Two of these, 130 mm apart, form the front column of a serving robot and carry its trays and its overhanging head; that makes 16,000 a year. Heights are from the foot, which stands in a 4 mm deep pocket of a cast deck that can be drilled from below. On the side toward the trays, M5 screws hold tray brackets at 105, 305, 525 and 745 mm and the head's frame at 813 and 853. On the opposite side, M5 screws hold steel braces at 183, 393, 463 and 673. The outer shell is fixed at 148, 428 and 708 by 4.2 mm tapping screws with a 10.5 mm flange under the head, driven from the tray side. A person leaning on the head puts 41 N m on one upright, fore and aft. Between liner and shell there is 39 mm of depth.

Every fixing above the foot lies on one of two opposite faces, so a constant section with thick lands on those faces suits the part. It is extruded in 6063-T6, sawn to 863 mm, drilled and tapped.

The section is 40 × 30 mm with 3 mm walls, which leaves 9 mm of the available depth. Down the middle of both broad faces the wall is 6 mm thick, so M5 threads hold without nuts or inserts. Each corner has a screw port, tapped 16 mm deep at the foot for four screws from below.

A shell screw passes a 12 mm hole in the near face and bears on the far one, round a 6.5 mm hole. That hole leaves room for the shell to shrink or shift. The section is weakest there, with about 3,200 mm³ of modulus. The stress is 41 N m / 3,200 mm³ = 13 MPa, so strength asks for no thicker walls.

CAD program (build123d, mm):

```python
"""Front upright."""

from build123d import *

Y = Vector(0, 1, 0)
Z = Vector(0, 0, 1)
SIDES = (1, -1)
FRONT, REAR = -1, 1
UPRIGHT_X, UPRIGHT_W, UPRIGHT_D, UPRIGHT_T, UPRIGHT_LAND, UPRIGHT_R = 65, 40, 30, 3, 6, 4
UPRIGHT_Z = 232
UPRIGHT_TOP = {FRONT: 1095, REAR: 1005}
UPRIGHT_PORTS = [(i * 14.5, j * 9.5) for i in SIDES for j in SIDES]
SHELL_SCREW_Z, HEAD_SCREW_Z = (380, 660, 940), (1045, 1085)
SHELL_SCREW_HOLES = (12, 6.5)  # in the uprights: for the flange to pass, and for the shank, with room for the shell's shrinkage
BRACE_HOLES = (2 * UPRIGHT_X, 210)
BRACE_Z = (520, 800)
LEVELS = (348, 548, 768, 988)  # tops of the mats
TIER_SCREW_Z = -11


def bore(point, way, d, length):
    return Solid.make_cylinder(d / 2, length, Plane(tuple(point), z_dir=way))


def upright_section():
    """Aluminium profile: a screw port in each corner, and a thick land for tapped holes on both broad sides. -y is toward the trays."""
    with BuildSketch() as profile:
        RectangleRounded(UPRIGHT_W, UPRIGHT_D, UPRIGHT_R)
        with BuildSketch(mode=Mode.SUBTRACT) as room:
            Rectangle(UPRIGHT_W - 2 * UPRIGHT_T, UPRIGHT_D - 2 * UPRIGHT_T)
            with Locations(*((x * 1.1, y * 1.15) for x, y in UPRIGHT_PORTS)):
                RectangleRounded(12, 12, 4, mode=Mode.SUBTRACT)
            with GridLocations(1, UPRIGHT_D, 1, 2):
                RectangleRounded(14, 2 * UPRIGHT_LAND, 1.5, mode=Mode.SUBTRACT)
        with Locations(*UPRIGHT_PORTS):
            Circle(2.1, mode=Mode.SUBTRACT)
    return profile.sketch.face()


UPRIGHT_THREAD = 16


def upright_taps(end):
    return [z - UPRIGHT_Z for z in (*(level + TIER_SCREW_Z for level in LEVELS), *HEAD_SCREW_Z[:2 * (end == FRONT)])]


BRACE_TAPS = [z + e * BRACE_HOLES[1] / 2 - UPRIGHT_Z for z in BRACE_Z for e in SIDES]
end = FRONT

with BuildPart() as upright:
    extrude(upright_section(), UPRIGHT_TOP[end] - UPRIGHT_Z)
    add([bore((x, y, 0), Z, 5, UPRIGHT_THREAD) for x, y in UPRIGHT_PORTS], mode=Mode.SUBTRACT)
    add([bore((0, -UPRIGHT_D / 2, z), Y, 5, 8) for z in upright_taps(end)], mode=Mode.SUBTRACT)
    add([bore((0, UPRIGHT_D / 2, z), -Y, 5, 8) for z in BRACE_TAPS], mode=Mode.SUBTRACT)
    for z in SHELL_SCREW_Z:  # the shell's screw passes the near wall and bears on the far one
        add([bore((0, e * UPRIGHT_D / 2, z - UPRIGHT_Z), Y * -e, d, 8) for e, d in zip((-1, 1), SHELL_SCREW_HOLES)], mode=Mode.SUBTRACT)

result = upright.part
```
